A fertilizer spreader's drive stands on a member that joins the two ground rails of its frame. The rails are 60 mm tubes, parallel, 636 mm between centres, with their axes 24 mm below the drive's mounting face and the ground 54 mm below it. The drive's cast feet have four M12 threads, open downward, at 25 mm either side of the member's centreline and 145 mm either side of the machine's middle. Besides the drive's weight, allow a reversing moment of 250 N m about the member's long axis, at 9 and 18 Hz, for 1,000 hours outdoors. 800 are needed a year.

The reversing moment twists the member, 125 N m toward each rail, so the section has to be closed. Stock rectangular tube of 100 x 40 x 5 mm encloses about 3,325 mm² at mid-wall, which gives 4 MPa of shear outboard of the bolts. An open channel of the same outline would see about 90 MPa, and its end welds would crack.

S235 is enough at that stress and welds easily. The 40 mm height leaves 14 mm above the ground. The ends are notched to the rails' 60 mm diameter, so that the weld can run all round.

The bolts come from below. The top wall has four 13.5 mm holes, and the bottom wall has 35 mm holes under them that admit the bolt, its washer and a socket, and let water out. The tube is sawn, then notched and drilled in a jig, and powder coated with the frame.

The model, in OpenSCAD:

```openscad
/*
Cross member. Rectangular tube, stiff against the drive's pitching. It is notched for the rails and welded all round.

Z = 0 is the ground, 54 below the drive's mounting face, and X = 0 is the member's centreline.
MEMBER_X is the member's place in the machine, and cancels out of the holes.
*/

$fn = 96;
eps = 0.01;

TUBE_D = 60;
RAIL_Y = 318;
RAIL_Z = TUBE_D / 2;
MEMBER_X = -102;
MEMBER_W = 100;
MEMBER_TOP = 54;
MEMBER_L = 2 * (RAIL_Y - 21);
// closed below, with holes for the base bolts and their socket
MEMBER_H = 40;
MEMBER_WALL = 5;
ACCESS_D = 35;
M12_HOLE = 13.5;
MOUNTS = [for (x = [-25, 25], y = [-145, 145]) [MEMBER_X + x, y]];

MEMBER_Z = MEMBER_TOP - MEMBER_H / 2;
MEMBER_HOLES = [for (p = MOUNTS) [p[0] - MEMBER_X, p[1]]];

// Bar along Y, centred on the member, with its long edges rounded
module rounded_bar(w, l, h, r) {
    translate([0, 0, MEMBER_Z])
        rotate([90, 0, 0])
            linear_extrude(height = l, center = true)
                offset(r = r)
                    square([w - 2 * r, h - 2 * r], center = true);
}

module bore() {
    rounded_bar(MEMBER_W - 2 * MEMBER_WALL, MEMBER_L + 2 * eps, MEMBER_H - 2 * MEMBER_WALL, MEMBER_WALL);
}

module rails() {
    for (y = [-RAIL_Y, RAIL_Y])
        translate([0, y, RAIL_Z])
            rotate([0, 90, 0])
                cylinder(h = 2 * MEMBER_W, d = TUBE_D, center = true);
}

module bolt_holes() {
    for (p = MEMBER_HOLES)
        translate([p[0], p[1], MEMBER_Z])
            cylinder(h = MEMBER_TOP - MEMBER_Z + eps, d = M12_HOLE);
}

module access_holes() {
    for (p = MEMBER_HOLES)
        translate([p[0], p[1], 0])
            cylinder(h = MEMBER_Z, d = ACCESS_D);
}

difference() {
    rounded_bar(MEMBER_W, MEMBER_L, MEMBER_H, 2 * MEMBER_WALL);
    bore();
    rails();
    bolt_holes();
    access_holes();
}
```
